The foot bolts a robot arm's base to a table. Sizes are from the first axis at table height, x forward. The table has M8 threads at x −7, y ±80 and x −139, y ±44, and 6 mm dowels at x −86, y ±69. The base shell stands on the foot at height 12, rising 0.8° both ways from x = 0. It has M4 threads at (−12, ±57), (−60, ±47) and (−106, ±32), and 4 mm locating pins at (−36, ±51). The shell's front hangs before the foot at x = 34, held by two M3 screws at y ±50, height 6.5. A circuit board lies at height 21 on M3 screws at (8, ±36) and (−64, ±19). A 25 W braking resistor, 27 mm square over its foot, needs cooling at (−87, 0), with two M3 screws at opposite corners, 19.8 by 18.3 mm apart. The arm twists the foot with up to 107 N·m and tips it with up to 150. 2,000 a year.

Tipped sideways, a front bolt would pull with 150 / 0.17 = 880 N even if it held alone. That is little, so stiffness and the many fixing points shape the foot. At 2,000 a year I die-cast it in A380, which brings the posts, pads and ribs for nothing; only the holes are then drilled in a jig, and one slot is milled.

It is a tray open to the table, about 191 mm wide, with 4.3 mm side walls and a 5.5 mm roof at x = 0. Under each M8 screw a solid column of 15 mm goes down to the table, so tightening doesn't bend the roof. Three cross ribs run through the M4 screws, whose heads sit in recesses from below.

The 6 mm dowel hole at y 69 is reamed round, with a hundredth or two of play. The one at y −69 is a slot, 6 mm wide and 7 mm long in y. Their spacing of 138 mm can easily differ from that of the table's dowels by 0.05 mm, and with two round holes the foot would then jam. The slot gives 0.5 mm to either side, and its width still keeps the foot from turning.

Four posts lift the board to 21 mm. The resistor lies on a cast pad and warms the whole foot. Small solid columns behind the front edge give the M3 screws their thread.

The part in CadQuery (millimetres):

```python
"""Base foot."""

import math
import cadquery as cq

WALL = 4.3
DRAFT = 1.5
FOOT_HIGH, FOOT_WALL, FOOT_SLOPE, FOOT_FRONT = 12, 5.5, 0.8, 34
FOOT_HALF = ((FOOT_FRONT, 64), (4, 97, 14), (-138, 68, 22), (-154, 30, 60))
FOOT_BOLTS, FOOT_BOLT_D = ((-7, 80), (-139, 44)), 9  # four M8 screws to the table
FOOT_PINS, FOOT_PIN_D = ((-86, 69),), 6
FOOT_PIN_SLOT = 7  # length in y of the second dowel's hole, so that the two holes' distance may stray
FOOT_SCREWS, FOOT_WEBS = ((-12, 57), (-60, 47), (-106, 32)), ((27, 50),)
FOOT_DOWELS, FOOT_DOWEL = ((-36, 51),), (4, 12)  # a round and a diamond pin locate the base body on its foot
RESISTOR = (14, 27, 14)
RESISTOR_FOOT = (27, 2)
RESISTOR_HOLES = (19.8, 18.3)
RESISTOR_X, RESISTOR_PAD = -87, 13.8
CHIN_SCREW = (50, 6.5)
BASE_BOARD_HIGH = 21
BASE_BOARD_SCREWS = ((8, 36), (-64, 19))
PITCH = {2: 0.4, 2.5: 0.45, 3: 0.5, 4: 0.7, 6: 1, 8: 1, 16: 1.5, 20: 1.5}
CLEAR = {2: 2.4, 2.5: 2.9, 3: 3.4, 4: 4.5, 6: 6.6}
DRILL_POINT = math.tan(math.radians(31))


def corners(points):
    """Each corner of a closed outline, with the directions of the sides before and after it."""
    for before, (u, v, *radius), after in zip([points[-1], *points], points, [*points[1:], points[0]]):
        corner = cq.Vector(u, v)
        yield corner, radius, (corner - cq.Vector(*before[:2])).normalized(), (cq.Vector(*after[:2]) - corner).normalized()


def outline(points, high):
    """A closed wire through the points at a height; a third number rounds that corner."""
    ends = []
    for corner, radius, first, second in corners(points):
        reach = sum(radius) * math.tan(first.getAngle(second) / 2)
        ends.append((corner - first * reach, corner + second * reach, bool(radius)))
    path = cq.Workplane(origin=(0, 0, high)).moveTo(ends[0][1].x, ends[0][1].y)
    for start, end, rounded in [*ends[1:], ends[0]]:
        path = path.lineTo(start.x, start.y)
        if rounded:
            path = path.tangentArcPoint((end.x, end.y), relative=False)
    return path.close().val()


def oblong(length, width, radius=0, at=(0, 0)):
    """The corners of a rectangle about a point."""
    points = [(at[0] + u * length / 2, at[1] + v * width / 2) for u, v in ((-1, -1), (1, -1), (1, 1), (-1, 1))]
    return [(*point, radius) for point in points] if radius else points


def inset(points, by):
    """An anticlockwise outline moved inward; its rounded corners follow."""
    out = []
    for corner, radius, first, second in corners(points):
        shift = cq.Vector(0, 0, 1).cross(first + second) * (by / (1 + first.dot(second)))
        turn = math.copysign(1, first.cross(second).z)
        out.append((corner.x + shift.x, corner.y + shift.y, *(max(r - by * turn, 0.6) for r in radius)))
    return out


def tiers(points, *levels):
    """A drafted solid: the outline at each level (height, inset), joined by straight walls."""
    return cq.Solid.makeLoft([outline(inset(points, by), high) for high, by in levels], True)


def taper(length, degrees=DRAFT):
    return abs(length) * math.tan(math.radians(degrees))


def peg(radius, tip, root, x, y):
    """A drafted boss or core pin along z, with that radius at its tip."""
    return cq.Solid.makeCone(
        radius, radius + taper(root - tip), abs(root - tip), cq.Vector(x, y, tip), cq.Vector(0, 0, root - tip)
    )


def both_sides(half):
    """The points, and their mirror images across the first axis in reverse."""
    return [*half, *((u, -v, *rest) for u, v, *rest in half[::-1])]


def tapped(d, depth, tap):
    """The cutter of a blind threaded hole, from the origin down. tap: length of thread."""
    r = d / 2
    core = r - PITCH[d] / 2
    return (
        cq.Workplane("XZ")
        .polyline([(0, 0), (r, 0), (r, -tap), (core, -tap), (core, -depth), (0, -depth - core * DRILL_POINT)])
        .close()
        .revolve(360, (0, 0, 0), (0, 1, 0))
        .val()
    )


def above_foot():
    """All that lies above the foot's top, which rises a little to both ends for the shells' draft."""
    end = FOOT_HIGH + taper(200, FOOT_SLOPE)
    return (
        cq.Workplane("XZ")
        .polyline([(-200, end), (0, FOOT_HIGH), (200, end), (200, 200), (-200, 200)])
        .close()
        .extrude(200, both=True)
    )


def cast_base_foot():
    shape, roof = both_sides(FOOT_HALF), FOOT_HIGH - FOOT_WALL

    cavity = cq.Workplane(obj=tiers(shape, (-1, WALL), (roof, WALL + taper(roof, 4))))
    for points, radius in ((FOOT_BOLTS, 7.5), (FOOT_PINS, 7), (FOOT_SCREWS, 7), (FOOT_WEBS, 3.8)):
        for x, y in both_sides(points):
            cavity = cavity.cut(peg(radius, -1, FOOT_HIGH, x, y))
    for x, _ in FOOT_SCREWS:
        cavity = cavity.cut(tiers(oblong(4, 200, at=(x, 0)), (-1, 0), (FOOT_HIGH, -taper(FOOT_HIGH, 3))))

    foot = cq.Workplane(obj=tiers(shape, (0, 0), (20, taper(20, 4)))).cut(above_foot()).cut(cavity)
    for x, y in both_sides(BASE_BOARD_SCREWS):
        foot = foot.union(peg(3.5, BASE_BOARD_HIGH, FOOT_HIGH - 1, x, y))
    pad = oblong(RESISTOR_FOOT[0] + 1, RESISTOR[1] + 1, 2, (RESISTOR_X, 0))
    foot = foot.union(tiers(pad, (FOOT_HIGH, -0.2), (RESISTOR_PAD, 0)))
    for x, y in both_sides(FOOT_SCREWS):
        foot = foot.cut(peg(4, 5, -1, x, y))
    return foot


def make_base_foot():
    """The casting with its holes drilled, and the slot for the table's second dowel milled."""
    board_screw, chin_screw = tapped(3, 9, 7.5), tapped(3, 8.5, 7)
    return (
        cast_base_foot()
        .copyWorkplane(cq.Workplane("XY", origin=(0, 0, BASE_BOARD_HIGH)))
        .pushPoints(both_sides(FOOT_BOLTS))
        .hole(FOOT_BOLT_D)
        .pushPoints(FOOT_PINS)
        .hole(FOOT_PIN_D)
        .pushPoints(both_sides(FOOT_DOWELS))
        .hole(FOOT_DOWEL[0])
        .pushPoints(oblong(*RESISTOR_HOLES, at=(RESISTOR_X, 0))[::2])
        .hole(3)
        .pushPoints(both_sides(FOOT_SCREWS))
        .hole(CLEAR[4])
        .pushPoints([(x, -y) for x, y in FOOT_PINS])
        .slot2D(FOOT_PIN_SLOT, FOOT_PIN_D, 90)
        .cutBlind(-BASE_BOARD_HIGH - 1)
        .pushPoints(both_sides(BASE_BOARD_SCREWS))
        .cutEach(lambda place: board_screw.moved(place), True)
        .copyWorkplane(cq.Workplane("YZ", origin=(FOOT_FRONT, 0, CHIN_SCREW[1])))
        .pushPoints([(CHIN_SCREW[0], 0), (-CHIN_SCREW[0], 0)])
        .cutEach(lambda place: chin_screw.moved(place), True)
    )


result = make_base_foot()
```
